At the rear of a sliding nylon plunger, one piece must guide the tail, stop it turning and end its outward stroke. Measure forward from the stem's end, which is level with the arm's back when the plunger is out. The tail is 6.3 mm round for 13.3 mm, then hexagonal, 7 mm across flats; its end has a pilot hole 2.3 mm across and 11.5 mm deep. The arm's bore is 11 mm, with two opposite keyways 4 mm wide and 13 mm across, and a fixed bush closes it at 16 mm. The plunger moves back 10 mm. The piece must also strike the side of the beam under the arm, so that the arm can't be set where the beam blocks that travel. It sees 16 N of pull, 50 N mm of twist and 3 N sideways, dry. Quantity: 300 yearly.

All the jobs fit in one turned acetal sleeve, which slides dry in nylon. Its body is 10.8 mm across, 0.2 mm under the bore, and long enough to stay engaged after 10 mm of travel.

A flange at the front is milled down to two keys, 3.6 mm wide and 12.5 mm across. They end at 16 mm, so they meet the bush when the plunger is out. Inside they fork over two flats of the stem with a 7.1 mm gap, which carries the twist across. At a radius of 6 mm, 50 N mm puts 4.2 N on each key. The fork's base stays 0.3 mm clear of the hexagon, so the stem's end seats on the floor first.

That floor is 3 mm thick and stands out behind the arm, where it strikes the beam's side. A 3.2 mm hole through it takes a 2.9 x 13 mm screw for plastics.

The part in build123d (millimetres):

```python
"""Stop collar. Rear guide, keys and stop in one. z = 0 is the floor that the stem's end bears on."""

from build123d import *

SMALL_LEAD_IN = 0.3
BOSS_L = 22.5
COLLAR_PLAY = 0.2
KEY_PLAY = 0.4
RIM_T = 1.5
BUSH_L = 5
GUIDE_D = 11  # the arm's bore, in which the collar slides
KEYWAY_D = 13
KEYWAY_W = 4
KEY_D, KEY_L, KEY_ROOT = 12.5, 3, 0.5  # two keys, which also fork over two flats of the stem
FORK_W = 7.1
COLLAR_BORE, COLLAR_HOLE_D = 6.5, 3.2
COLLAR_FLOOR = 3  # stands out behind the arm, so that the arm can't be set where the bar would block the stroke
BUSH_Z = BOSS_L - RIM_T - BUSH_L
FORK_Z = BUSH_Z - KEY_L
COLLAR_D = GUIDE_D - COLLAR_PLAY
KEY_W = KEYWAY_W - KEY_PLAY


def turned(points):
    """The half section through (radius, z) points, to be revolved about z."""
    with BuildSketch(Plane.XZ) as section:
        Polygon(*points, align=None)
    return section.sketch


body, key, hole, bore = COLLAR_D / 2, KEY_D / 2, COLLAR_HOLE_D / 2, COLLAR_BORE / 2
with BuildPart() as collar:
    revolve(turned([(hole, -COLLAR_FLOOR), (body - SMALL_LEAD_IN, -COLLAR_FLOOR), (body, SMALL_LEAD_IN - COLLAR_FLOOR),
                    (body, FORK_Z + KEY_ROOT), (key, FORK_Z + KEY_ROOT), (key, BUSH_Z - SMALL_LEAD_IN), (key - SMALL_LEAD_IN, BUSH_Z),
                    (bore, BUSH_Z), (bore, 0), (hole, 0)]), Axis.Z)
    # The flange is cut away but for the two keys
    with BuildSketch(Plane.XY.offset(FORK_Z)):
        Circle(KEYWAY_D / 2)
        Rectangle(KEY_W, KEYWAY_D, mode=Mode.SUBTRACT)
        Rectangle(KEY_D, FORK_W)
    extrude(amount=KEY_L, mode=Mode.SUBTRACT)

result = collar.part
```
